- Reinforces a mower hull's 4.8 mm side plate where the left hinge pin of the lifting head is fixed, and leads the load back to an upright post.
- Datum: hinge axis. The plate offers room from 167 mm behind it to 52 mm ahead, and 46 mm above. Below, its edge slopes and leaves more: 75 mm at the axis.
- The post, inside the plate, lies from 64 to 124 mm behind the axis.
- The pin has a 32 mm neck that passes through, and an 80 mm flange outside with four M8 screws on a 60 mm circle, at 45° to the horizontal.
- Inside the plate, the head's bracket swings only 13 mm away.
- Load: 5.2 kN in any direction square to the pin, 24 mm inboard of the plate's outer face, when the lift stalls.
- Outdoors, wet. 300 a year.

With 13 mm behind the plate, nuts would be hard to reach once the head is in place, so this piece holds the threads. I make it from 9.53 mm S235, laser cut and tapped M8, and weld it to the outside of the side plate.

It is 80 mm high, like the pin's flange, which leaves a 6 mm ledge above for the weld, and a wider one below. It runs from 44 mm ahead of the axis to 157 mm behind, so it covers the post's full width and ends 33 mm beyond it.

The load acts 28.8 mm from the doubler's mid-plane: 5.2 kN × 28.8 mm = 150 N m. At the section through two screw holes, 64 × 9.53 mm, that bends it to 154 MPa, without counting the side plate's help. The front corners are rounded at 38 mm to follow the flange. The neck's hole has 0.2 mm of play all round.

The model, in FreeCAD:

```python
"""Horn doubler. x runs inward from its outer face, y forward from the hull's rear wall, z up from the ground; the hinge axis is at HINGE."""

import math
import FreeCAD as App
import Part
from FreeCAD import Vector

THICK = 9.53  # 3/8 inch
HINGE = (895, 405)  # y, z of the hinge axis, about which the head lifts
PIN_NECK = 32
PIN_FLANGE = 80
PIN_PCD = 60
HORN_Y = 728


def polar(r, degrees, about=(0, 0)):
    return about[0] + r * math.cos(math.radians(degrees)), about[1] + r * math.sin(math.radians(degrees))


def ring_of(about, pcd, count=4, start=45):
    return [polar(pcd / 2, start + k * 360 / count, about) for k in range(count)]


def hole(r, y, z):
    """A cutter along x, through the plate."""
    return Part.makeCylinder(r, THICK + 2, Vector(-1, y, z), Vector(1, 0, 0))


half, front = PIN_FLANGE / 2, HINGE[0] + 44
rear = HORN_Y + 10
doubler = Part.makeBox(THICK, front - rear, PIN_FLANGE, Vector(0, rear, HINGE[1] - half))
for y, r in ((rear, 10), (front, 38)):
    corners = [e for e in doubler.Edges
               if e.BoundBox.XLength > THICK - 0.01 and abs(e.CenterOfMass.y - y) < 0.01]
    doubler = doubler.makeFillet(r, corners)

holes = [hole(PIN_NECK / 2 + 0.2, *HINGE)]
holes += [hole(8 / 2, y, z) for y, z in ring_of(HINGE, PIN_PCD)]
doubler = doubler.cut(holes)

result = doubler
Part.show(result)
```
